- This part softens two knocks between a fuse tube and the brass toggle it is pivoted on. It lives outdoors, and 2,000 are needed each year.
- Datum: the pivot axis, x along the tube away from its open end, z toward the tube.
- Tube: 32 mm across, starting at x -22, underside at z 18 in the normal position.
- Toggle: web 10 mm thick, its top at z 1.5 as far as x 8, then sloping down to x 20, z -12. Round the pivot it rises to a radius of 8 mm. A dovetail groove across the top, centred at x -14, is 5 mm wide at the mouth, 7 mm at the floor and 3 mm deep.
- The tube's clamp has legs 11.4 mm apart on either side.
- First knock: a spring folds the joint by 45°, bringing the tube down over the slope. Its torque falls from 2.8 to 1.1 N m.
- Second knock: the falling tube, with an estimated 8 J, snaps back to normal. Metal stops it 12° beyond.

Two knocks come from opposite directions, on either side of the pivot, so one block straddles the pivot and has a face for each. It has a single section and is cut by water jet from 10 mm polyurethane sheet, which saves a mould. A laser would char the edges that are glued, and give off poisonous fumes. At 10 mm it matches the web and clears the clamp's legs by 0.7 mm on each side.

The fold releases up to (2.8 + 1.1) / 2 × 0.785 = 1.5 J. It ends on an 8 mm long face set at 45°, which the tube meets along its whole length.

The drop ends on the flat top behind the pivot. The rubber there is 16.5 mm thick. At 12° the tube sinks in by about 3.2 mm, or 19 %, before metal takes over. I choose 90 Shore A for this short travel; how it shares the 8 J has to be tested.

Between the two faces the top falls away, so the tube does not drag across it. A dovetail key and the clamp's legs hold the block if the adhesive ages.

CAD program (build123d, mm):

```python
"""Buffer, drawn flat: the brief's x and z are x and y here, and the pivot's axis is at PIVOT_AT, not at the origin."""

from build123d import *

AXIS_Z = 42
TUBE_D = 32
PIVOT_AT, HEEL_AT, FLIP_AT = (34, 8), (54, -4), (-17, 7)
TOGGLE_T = 10
BUSH_D = 10
LIFT_AT, LIFT_D, LIFT_BORE = (45, -19), 32, 22  # the toggle's lifting eye
BUFFER_AT = (20, 9.5)
BUFFER_X = 15
DOVETAIL = [(-2.5, 0), (-3.5, -3), (3.5, -3), (2.5, 0)]
TAIL_AT = (15, -15)
FOLD = 45


def at(point, y=0):
    return Pos(point[0], y, point[1])


def outline(*corners):
    """Polygon of corners (x, y) or (x, y, radius)."""
    with BuildSketch() as shape:
        Polygon([c[:2] for c in corners], align=None)
        for x, y, radius in (c for c in corners if len(c) == 3):
            fillet(shape.vertices().sort_by_distance((x, y, 0))[0], radius)
    return shape.sketch


def seen_from(frame, place):
    """Side view of a place in another frame."""
    point = (frame.inverse() * place).position
    return point.X, point.Z


def toggle_web():
    """Side view of the toggle, with the lifting eye and the buffer's dovetail."""
    with BuildSketch() as web:
        add(outline((FLIP_AT[0], 2), (0, TAIL_AT[1], 8), (LIFT_AT[0], TAIL_AT[1]), HEEL_AT, (42, BUFFER_AT[1]), (FLIP_AT[0], BUFFER_AT[1])))
        with Locations(PIVOT_AT):
            Circle(0.8 * BUSH_D)
        with Locations(LIFT_AT):
            Circle(LIFT_D / 2)
            Circle(LIFT_BORE / 2, mode=Mode.SUBTRACT)
        with Locations(BUFFER_AT):
            Polygon(DOVETAIL, align=None, mode=Mode.SUBTRACT)
    return web.sketch


top = AXIS_Z - TUBE_D / 2
folded = [seen_from(Pos(), at(PIVOT_AT) * Rot(0, FOLD, 0) * Pos(x, 0, z)) for x, z in ((13, 2), (13, top - PIVOT_AT[1]), (5, top - PIVOT_AT[1]))]
with BuildPart() as buffer:
    with BuildSketch():
        add(outline((BUFFER_X, 0), *folded, (41, top - 2.5, 10), (PIVOT_AT[0] - 5, top), (BUFFER_X, top, 2)))
        add(toggle_web(), mode=Mode.SUBTRACT)
    extrude(amount=TOGGLE_T)

result = buffer.part
```
